Design the coloured outer cover of a robotic lawn mower that stands in sun and rain all season. It only sheds water and hides the works; the sealed housing is below it. Positions are from the ground under the rear axle, x forward.

Six posts of the chassis carry it, at (-76, ±55), (132, ±141) and (250, ±148), with tops 198, 196 and 174 mm up. The rear wheels are 176 mm in diameter and reach 176 mm from the middle; their tops should be hidden. A separate insert, 3 mm thick, 250 wide and with a gate stub on its left edge, closes the top from x -62 to 343 and should lie flush. In front, a charge port 148 mm wide stands from x 352 forward. A bumper that moves back 5 mm runs under the front edge. The whole may be 420 mm wide. We make 30,000 a year.

Sun decides the material: ASA keeps its colour and toughness outdoors without paint. At this volume it is injection moulded, with a 3 mm wall.

The sides lean in toward the top, so the piece leaves its mould upward. At the wheels they swell to about 373 mm across, which leaves some 7 mm inside for the wheel, and the edge comes 4 mm below the top of the tyre to hide it. Toward the nose the lower edge is straight and falls by 4.5 degrees, a plain line for the bumper to slide under.

The top is open. A rebate takes the insert flush with a 0.3 mm seam, and a ledge 14 mm wide below it carries eight screw cups, so the insert is fixed from inside. A small pocket in the left of the rebate clears the stub of the insert's gate. Six bosses land on the chassis posts and take screws from below, so none shows. The notch for the charge port is 150 mm wide, 1 mm clear on each side.

CAD program (build123d, mm):

```python
"""Shell."""

import math
from functools import cache
from build123d import *

WALL = 2.5
ROOT = 1.2
DRAFT = 0.6  # ribs, bosses and bores
SIDES = (-1, 1)  # right, left
SMALL, MEDIUM, LARGE = 2.9, 3.5, 4.2  # thread-forming screws
PILOT = {SMALL: 2.3, MEDIUM: 2.8, LARGE: 3.4}
CLEAR = {SMALL: 3.3, MEDIUM: 4.0, LARGE: 4.6}
BOSS = {SMALL: 6.2, MEDIUM: 7.4, LARGE: 8.6}
REACH = {SMALL: 10, MEDIUM: 13, LARGE: 13}  # depth of a pilot hole
ARCH_X = (-110, 400)
CROWN, CROWN_FALL = (209, 254, 235, 154), 0.00085
SKIN = 3  # wall of the shell and the insert
SEAM = 0.3  # between covers
FLANK_Z = 120
FLANK = [(378, 0, 140, 17, 17), (376, 38, 140, 17, 17), (371, 74, 140, 17, 17), (359, 122, 142, 15, 15), (346, 151, 144, 11, 11),
         (324, 166, 148, 6, 6), (290, 169, 155, 4, 4), (230, 169, 168, 3, 4), (170, 170, 174, 2, 6), (132, 171, 175, 1, 9),
         (108, 178, 174, 1, 11), (85, 185, 172, 1, 11), (42, 187, 167, 1, 10), (0, 187, 169, 1, 9), (-42, 186, 184, 1, 8),
         (-64, 178, 187, 1, 7), (-75, 156, 189, 1, 6), (-84, 116, 190, 1, 5), (-93, 58, 191, 1, 5), (-97, 0, 191, 1, 5)]
HEM_Z, HEM_SLOPE = 154, 4.5  # the straight lower edge of the shell: height over the axle, fall toward the nose
FENDER = [(109, 160, 5), (76, 156, 160), (30, 163, 150), (-31, 181, 20), (-43, 178, 20), (-66, 185, 40), (-132, 191)]  # its edge over the wheel
FENDER_END = 120
INSERT_PLAN = [(343, 92, 45), (255, 125, 250), (-62, 125, 40)]
INSERT_GATE, GATE_POCKET = (66, INSERT_PLAN[-1][1]), (8, 1.8)  # on the insert's left edge; the shell stands 0.9 off it there
LEDGE = 14  # under the rim of the insert
INSERT_SCREWS = [(-35, 114), (70, 116), (180, 116), (284, 104)]
SHELL_SCREWS = [(-76, 55), (132, 141), (250, 148)]
PORT_Y = 74
PORT_X = 352


def tan(degrees):
    return math.tan(math.radians(degrees))


def paired(points):
    """Each point and its mirror image across y = 0."""
    return [(x, side * y) for x, y in points for side in (SIDES if y else (1,))]


def both(half):
    """A whole outline from its left half, which is listed from front to rear."""
    return [*half, *((p[0], -p[1], *p[2:]) for p in reversed(half) if p[1])]


def oblong(length, width, radius=0, x=0, y=0):
    return [(x + a * length / 2, y + b * width / 2, radius) for a, b in ((1, 1), (-1, 1), (-1, -1), (1, -1))]


def outline(corners, grow=0, z=0):
    """A closed wire through corners (x, y, radius), moved outward by grow."""
    flat = [Vector(p[0], p[1]) for p in corners]
    hand = math.copysign(1, sum(a.cross(b).Z for a, b in zip(flat, flat[1:] + flat[:1])))
    bends = []
    for k, corner in enumerate(corners):
        into, onward = (flat[k] - flat[k - 1]).normalized(), (flat[(k + 1) % len(flat)] - flat[k]).normalized()
        half = math.atan2(into.cross(onward).Z, into.dot(onward)) / 2 * hand
        out = (into + onward).normalized().cross(Vector(0, 0, hand))
        point, convex = flat[k] + out * (grow / math.cos(half)) + Vector(0, 0, z), math.copysign(1, half)
        if len(corner) > 2 and corner[2]:
            radius = max(corner[2] + convex * grow, 0.4)
            leg = radius * math.tan(abs(half))
            bends.append((point - into * leg, point - out * (convex * radius * (1 / math.cos(half) - 1)), point + onward * leg))
        else:
            bends.append((point,))
    edges = []
    for bend, following in zip(bends, bends[1:] + bends[:1]):
        edges += [Edge.make_three_point_arc(*bend)] if len(bend) > 1 else []
        edges += [Edge.make_line(bend[-1], following[0])] if (bend[-1] - following[0]).length > 1e-4 else []
    return Wire(edges)


def prism(corners, z0, z1, draft=0, grow=0):
    """The outline at z0, run to z1 with its sides leaning in by draft."""
    if not draft:
        return Solid.extrude(Face(outline(corners, grow, z0)), (0, 0, z1 - z0))
    return Solid.make_loft([outline(corners, grow, z0), outline(corners, grow - abs(z1 - z0) * tan(draft), z1)], ruled=True)


def across(corners, y0=-250, y1=250, grow=0):
    """A side profile (x, z) run from y0 to y1."""
    return Plane.XZ * prism(corners, -y0, -y1, grow=grow)


def turned(profile):
    """A profile (radius, z, corner radius) revolved about z."""
    return Solid.revolve(Plane.XZ * Face(outline(profile)), 360, Axis.Z)


def rod(d, z0, z1):
    return turned([(0, z0), (d / 2, z0), (d / 2, z1), (0, z1)])


def pin(d, root, tip, draft=DRAFT):
    """A boss or core pin that is d across at its tip and grows toward its root."""
    return turned([(0, root), (d / 2 + abs(tip - root) * tan(draft), root), (d / 2, tip), (0, tip)])


def pilot(screw, mouth, way, depth=None):
    """The cored hole for a thread-forming screw that enters at z = mouth and runs up (1) or down (-1)."""
    return pin(PILOT[screw] - 0.15, mouth - way, mouth + way * (depth or REACH[screw]))


def cut(*shapes):
    add(shapes, mode=Mode.SUBTRACT)


def keep(shape):
    add(shape, mode=Mode.INTERSECT)


def arch_z(heights, fall, x, y):
    t = (x - ARCH_X[0]) / (ARCH_X[1] - ARCH_X[0])
    return sum(math.comb(3, k) * t ** k * (1 - t) ** (3 - k) * h for k, h in enumerate(heights)) - fall * y * y


def crown_z(x, y):
    return arch_z(CROWN, CROWN_FALL, x, y)


def arch(heights, fall, drop, half=200):
    """All that lies under an arched face which is lowered by drop."""
    sag, step = fall * half ** 2, (ARCH_X[1] - ARCH_X[0]) / 3
    net = [[(ARCH_X[0] + k * step, y, h - drop + rise) for y, rise in ((-half, -sag), (0, sag), (half, -sag))] for k, h in enumerate(heights)]
    return Solid.extrude(Face.make_bezier_surface(net), (0, 0, drop - 160))


@cache
def crown(drop=0):
    return arch(CROWN, CROWN_FALL, drop)


@cache
def flank(inset=0):
    """All that lies within the sides of the shell, which are moved in by inset."""
    plan = [Vector(x, y) for x, y, *_ in FLANK]
    steps = [0]
    for a, b in zip(plan, plan[1:]):
        steps.append(steps[-1] + (b - a).length)
    path = Edge.make_spline(plan, [(0, 1), (0, -1)], parameters=steps, scale=False)
    rows = []
    for point, (x, y, crease, below, above) in zip(plan, FLANK):
        inward = Vector(0, 0, 1).cross(path.tangent_at(point))
        shoulder = crown_z(x, y) + 14
        at_crease = inset / math.cos(math.radians(above)) + (crease - FLANK_Z) * tan(below)
        at_shoulder = at_crease + (shoulder - crease) * tan(above)
        levels = ((at_crease - (crease - 110) * tan(below), 110), (at_crease, crease), (at_shoulder, shoulder), (at_shoulder, 250))
        rows.append([point + inward * depth + Vector(0, 0, z) for depth, z in levels])
    wires = []
    for level in zip(*rows):
        left = Edge.make_spline(list(level), [(0, 1), (0, -1)], parameters=steps, scale=False)
        right = Edge.make_spline([Vector(p.X, -p.Y, p.Z) for p in reversed(level)], [(0, -1), (0, 1)], parameters=[steps[-1] - s for s in reversed(steps)], scale=False)
        wires.append(Wire([left, right]))
    return Solid.make_loft(wires, ruled=True)


def hem_z(x):
    return HEM_Z - x * tan(HEM_SLOPE)


def under_hem(grow=0):
    """All that lies below the lower edge of the shell."""
    return across([(FENDER[-1][0], 20), (400, 20), (400, hem_z(400)), (FENDER_END, hem_z(FENDER_END), 4), *FENDER], grow=grow)


def insert_seat(x, y):
    return round(crown_z(x, y)) - 13


def shell_seat(x, y):
    return round(crown_z(x, y)) - 17


plan = both(INSERT_PLAN)
with BuildPart() as shell:
    add(flank())
    keep(crown())
    cut(prism(plan, 150, 250, -1, grow=SEAM - 1) - crown(SKIN + SEAM))  # rebate for the insert
    fillet(max(shell.faces(Select.LAST), key=lambda face: face.area).edges(), ROOT)
    with BuildPart(mode=Mode.SUBTRACT) as room:
        add(flank(SKIN) & crown(SKIN))
        fillet(room.faces().sort_by(Axis.Z)[-1].edges(), SKIN / 2)
        cut(prism(plan, 140, 250, -1, grow=SEAM + WALL - 1) - crown(2 * SKIN + SEAM))
        fillet([edge for edge in room.edges(Select.NEW) if (at := edge.center()).Z > crown_z(at.X, at.Y) - 1.5 * SKIN], ROOT)
    cut(prism(oblong(*GATE_POCKET, 0.8, *INSERT_GATE), 210, 230, -1) - crown(SKIN + 0.1))  # room for the stub of the insert's gate
    cut(under_hem(), prism(plan, 150, 250, -1, grow=-LEDGE - 1))
    cut(prism(oblong(60, 2 * PORT_Y + 2, 2, x=PORT_X + 29), 110, 200, -DRAFT))  # notch for the charge port
    cups = [(Pos(x, y), insert_seat(x, y)) for x, y in paired(INSERT_SCREWS)]
    add([at * pin(13, seat + 20, seat - WALL, 2) & crown(1.5 * SKIN + SEAM + 0.3) for at, seat in cups])
    cut(*(at * core for at, seat in cups for core in (pin(8.4, seat + 20, seat, 2), rod(CLEAR[SMALL], seat - 4, seat + 1))))
    bosses = [(Pos(x, y), shell_seat(x, y)) for x, y in paired(SHELL_SCREWS)]
    add([at * pin(BOSS[MEDIUM], seat + 22, seat) & crown(SKIN / 2) for at, seat in bosses])
    cut(*(at * pilot(MEDIUM, seat, 1) for at, seat in bosses))

result = shell.part
```
